- Carries the rating data of a servo gear motor: eight lines of up to 25 characters, 2 mm high, to be read throughout the motor's life.
- Place: the flat top of the painted aluminium motor body. The free field is 55 mm across the motor and 60 mm along it.
- In this field the 3 mm hole of a pressed-in pin leads through the body's wall to the stator. The label is centred on the pin, which ends flush, and must cover it.
- Surroundings: sprayed water, 0 to 40 °C, and a motor that runs warm.
- No mechanical load except wiping.
- One per motor, 4,000 a year.

Text that must outlast spray and wiping needs a film that doesn't swell, so I choose white polyester, 0.2 mm thick, glued to the paint. It lies flat on the body and needs no screw holes through a wall that has to stay tight.

The size follows from the text. Eight lines at a pitch of 2.8 mm take 22.4 mm, and 25 characters at about 1.4 mm take 35 mm. A label of 40 × 25 mm holds them with a margin, and fits the 55 × 60 mm field either way round.

Centred on the pin, it covers the 3 mm hole with at least 11 mm of glued film on every side, which helps to keep water out of it. The corners are rounded by 0.5 mm. A plain outline like this is cut with a simple steel-rule die.

The part in FreeCAD (millimetres):

```python
"""Label."""

import FreeCAD as App
import Part
from FreeCAD import Vector

LABEL = (40, 25, 0.2)


def oblong(x0, y0, x1, y1, r):
    """A face from two opposite corners, with rounded corners."""
    k = r * (1 - 0.5 ** 0.5)
    edges = [
        Part.LineSegment(Vector(x0 + r, y0, 0), Vector(x1 - r, y0, 0)),
        Part.Arc(Vector(x1 - r, y0, 0), Vector(x1 - k, y0 + k, 0), Vector(x1, y0 + r, 0)),
        Part.LineSegment(Vector(x1, y0 + r, 0), Vector(x1, y1 - r, 0)),
        Part.Arc(Vector(x1, y1 - r, 0), Vector(x1 - k, y1 - k, 0), Vector(x1 - r, y1, 0)),
        Part.LineSegment(Vector(x1 - r, y1, 0), Vector(x0 + r, y1, 0)),
        Part.Arc(Vector(x0 + r, y1, 0), Vector(x0 + k, y1 - k, 0), Vector(x0, y1 - r, 0)),
        Part.LineSegment(Vector(x0, y1 - r, 0), Vector(x0, y0 + r, 0)),
        Part.Arc(Vector(x0, y0 + r, 0), Vector(x0 + k, y0 + k, 0), Vector(x0 + r, y0, 0)),
    ]
    return Part.Face(Part.Wire([e.toShape() for e in edges]))


label = oblong(-LABEL[0] / 2, -LABEL[1] / 2, LABEL[0] / 2, LABEL[1] / 2, 0.5).extrude(
    Vector(0, 0, LABEL[2])
)

result = label
Part.show(result)
```
